Design the fixed upper shell of a two-cell lithium battery case for a school robot. It is joined to the base for good.

Datum: the middle of the joint plane, x along the case, z up. The base's rim is 100 mm long and 47 mm wide, with 1.8 mm walls. A separate lid slides off toward +x. It covers everything above z = 7.4 from x = -31 (x = -26 over the middle 10 mm) to the +x end, and closes that end. Its outside is 13.75 mm high, 31 mm wide on top, with sides sloping out to the rim. A springy tongue on it, 10 mm wide, reaches under your roof to x = -43. Its catch has its crest at x = -40, z = 12.75.

On the joint plane, a lead's grommet with a 5.4 mm neck leaves at x = -40 on the +y side. Its 7.8 mm flange bears outward at y = 19. A charging plug enters the -x end. Its barrel, 3.5 mm in diameter and 9.5 mm long, must reach x = -39.5. 10,000 a year.

Lithium cells call for a flame-retardant plastic, so I mould the shell in ABS V0. It also welds well to a base of the same material. A groove along both sides and the closed end takes a melting ridge on the base, and no screws take room from the cells.

The shell carries on the lid's outline with 1.8 mm walls. Below the lid its sloping sides run on to the +x end as rails. They lean inward, so the lid can hook under them.

Under the roof a bead stands 0.6 mm down, with a groove behind it for the catch. The catch then holds over 1.4 mm. The roof is 0.9 mm thick above the groove.

Lead and plug lie on the joint plane, so each hole is half in this shell and needs no slide. A flat seat takes the grommet's flange when someone pulls the lead. Round the charging hole an 8.5 mm well, 1 mm deep, lets the plug's grip in far enough for the barrel to go home.

The part in build123d (millimetres):

```python
"""Battery top."""

import math
from build123d import *

DRAFT = 1
FINE_DRAFT = 0.6
CASE_L, CASE_W, CASE_H, CASE_TOP, CASE_WALL, CASE_EDGE, CASE_RIDGE = 100, 48, 27.5, 31, 1.8, 2, 3
CASE_FILLET = 1  # in the inside corners
LID_X = -31
LID_SEAM = 7.4
LID_NOTCH, LID_NOTCH_W = 5, 10
CASE_LIP = 17.7
LID_TIP = -43
LID_TONGUE_W = 10
LID_CATCH, LID_BEAD, LID_LEAD, LID_RAMP = 0.8, 0.6, 3, 45  # the catch stands in a groove behind a bead; its ramp lets go under a thumb
WELD_INSET, WELD_W, WELD_H, WELD_MELT = 1.4, 0.7, 0.7, 0.25  # energy director
CASE_VENT = 2.6
CHARGE_HOLE = 4.4
CHARGE_WELL_D, CHARGE_WELL = 8.5, 1  # takes the plug's grip, so that its 9.5 mm barrel goes home
LEAD_X = -40
GROMMET_D = 5.4
GROMMET_NECK = 5


def tan(degrees):
    return math.tan(math.radians(degrees))


LID_TONGUE_Z = CASE_H / 2 - CASE_WALL - LID_BEAD - 0.1
CASE_SLANT = math.degrees(math.atan((CASE_W - CASE_TOP) / CASE_H))


def block(x0, x1, y0, y1, z0, z1, draft=0.0, corner=0.0):
    """A block from z0 to z1 that narrows toward z1 by the draft angle."""
    lean = abs(z1 - z0) * tan(draft)
    with BuildPart() as body:
        for z, less in ((z0, 0), (z1, lean)):
            with BuildSketch(Plane(((x0 + x1) / 2, (y0 + y1) / 2, z))):
                if corner:
                    RectangleRounded(abs(x1 - x0) - 2 * less, abs(y1 - y0) - 2 * less, corner - less)
                else:
                    Rectangle(abs(x1 - x0) - 2 * less, abs(y1 - y0) - 2 * less)
        loft(ruled=True)
    return body.part


def brick(x0, x1, y0, y1, z0, z1):
    with BuildPart() as body:
        with Locations(((x0 + x1) / 2, (y0 + y1) / 2, (z0 + z1) / 2)):
            Box(abs(x1 - x0), abs(y1 - y0), abs(z1 - z0))
    return body.part


def bar(plane, corners, half):
    """An outline in that plane, drawn out to both sides."""
    with BuildPart() as body:
        with BuildSketch(plane):
            Polygon(*corners, align=None)
        extrude(amount=half, both=True)
    return body.part


def case_half(inset):
    """The upper half of the six-sided case, so much inside its skin."""
    end, height = CASE_L / 2 - inset, CASE_H / 2 - inset
    ridge, top, lean = case_wall_y(0, inset), case_wall_y(height, inset), height * tan(DRAFT)
    with BuildPart() as half:
        with BuildSketch(Plane.YZ) as section:
            Polygon((ridge, 0), (top, height), (-top, height), (-ridge, 0), (-top, -height), (top, -height), align=None)
            fillet(section.vertices().group_by(Axis.Y)[1], CASE_RIDGE - inset)
        extrude(amount=CASE_L, both=True)
        add(bar(Plane.XZ, [(-end, 0), (end, 0), (end - lean, height), (lean - end, height)], CASE_W), mode=Mode.INTERSECT)
        edges = [e for e in half.edges() if e.center().Z > height - 0.1 or e.center().Z > 0.1 and abs(e.center().X) > end - 1]
        fillet(edges, CASE_FILLET + CASE_WALL - inset if inset else CASE_EDGE)
    return half.part


def case_wall_y(z, inset=CASE_WALL):
    """Half the width of the case at that height, so much inside its skin."""
    return CASE_W / 2 - inset / math.cos(math.radians(CASE_SLANT)) - abs(z) * tan(CASE_SLANT)


def case_holes():
    """The vent in the lid's end, the charger's way in and the way out for the lead."""
    with BuildPart() as holes:
        with Locations((CASE_L / 2, 0, 0)):
            Cylinder(CASE_VENT / 2, 2 * CASE_WALL + 1, rotation=(0, 90, 0))
        with Locations((-CASE_L / 2, 0, 0)):
            Cylinder(CHARGE_HOLE / 2, 2 * CASE_WALL + 1, rotation=(0, 90, 0))
            Cylinder(CHARGE_WELL_D / 2, 2 * CHARGE_WELL, rotation=(0, 90, 0))
        with Locations((LEAD_X, CASE_W / 2, 0)):
            Cylinder(GROMMET_D / 2, 2 * GROMMET_NECK, rotation=(90, 0, 0))
    return holes.part


def lid_field(gap):
    """All that lies above the seam and on the lid's side of it."""
    x, w = LID_X + gap, CASE_TOP / 2 - CASE_EDGE
    edge = [(x, w), (x + LID_NOTCH, LID_NOTCH_W / 2 + gap / 2)]
    with BuildPart() as field:
        for z, lean in ((LID_SEAM + gap, 0), (CASE_H, (CASE_H - LID_SEAM) * tan(FINE_DRAFT) * (1 if gap else -1))):
            with BuildSketch(Plane.XY.offset(z)):
                corners = [(x, CASE_W), *edge, *[(a, -b) for a, b in edge[::-1]], (x, -CASE_W), (CASE_L, -CASE_W), (CASE_L, CASE_W)]
                Polygon(*[(a + lean, b) for a, b in corners], align=None)
        loft(ruled=True)
    return field.part


def case_room():
    """The hollow of the top: it runs out through the end that the lid closes."""
    with BuildPart() as room:
        add(case_half(CASE_WALL))
        add(bar(Plane.YZ.offset(CASE_L / 2), [(-case_wall_y(0), 0), (case_wall_y(0), 0), (case_wall_y(LID_SEAM), LID_SEAM), (-case_wall_y(LID_SEAM), LID_SEAM)], 2 * CASE_WALL))
        add(brick(LID_X + 0.5, CASE_L / 2 + 2 * CASE_WALL, -CASE_LIP, CASE_LIP, 0, LID_SEAM))
    return room.part


def catch_ridge(grow):
    """The lid's catch, or with grow its groove under the roof."""
    crest = CASE_H / 2 - CASE_WALL + LID_CATCH
    x = LID_TIP + LID_LEAD + 0.5 + grow
    return bar(Plane.XZ, [(LID_TIP - grow, LID_TONGUE_Z), (x + (crest + grow - LID_TONGUE_Z) / tan(LID_RAMP), LID_TONGUE_Z), (x, crest + grow), (LID_TIP + LID_LEAD - grow, crest + grow)],
               LID_TONGUE_W / 2 + 2 * grow)


def weld_bead(foot, tip, high):
    """A ridge, or its groove, along both sides and the closed end of the rim."""
    x, y = (CASE_L - CASE_WALL) / 2, CASE_W / 2 - WELD_INSET
    section = [(-foot / 2, 0), (foot / 2, 0), (tip / 2, high), (-tip / 2, high)]
    with BuildPart() as bead:
        for side in (-1, 1):
            add(bar(Plane.YZ, [(side * y + u, z) for u, z in section], x - CASE_EDGE + foot / 2))
        add(bar(Plane.XZ, [(u - x, z) for u, z in section], y - CASE_EDGE + foot / 2))
    return bead.part


def weld_groove():
    return weld_bead(WELD_W + 0.3, WELD_W, WELD_H - WELD_MELT)


def lead_seat():
    """Half the flat seat on which the grommet's flange takes a pull on the lead."""
    with BuildPart() as seat:
        add(block(LEAD_X - GROMMET_NECK, LEAD_X + GROMMET_NECK, CASE_W / 2 - GROMMET_NECK, CASE_W / 2, GROMMET_NECK, 0, DRAFT))
        add(case_half(CASE_WALL - 0.1), mode=Mode.INTERSECT)
    return seat.part


roof, x = CASE_H / 2 - CASE_WALL, LID_TIP + LID_LEAD
with BuildPart() as top:
    add(case_half(0))
    add(case_room(), mode=Mode.SUBTRACT)
    add(bar(Plane.XZ, [(x, roof), (x + 1, roof - LID_BEAD), (x + 3, roof - LID_BEAD), (x + 5, roof)], LID_TONGUE_W / 2))
    add(lid_field(0), mode=Mode.SUBTRACT)
    add(catch_ridge(0.1), mode=Mode.SUBTRACT)
    add(lead_seat())
    add(weld_groove(), mode=Mode.SUBTRACT)
    add(case_holes(), mode=Mode.SUBTRACT)

result = top.part
```
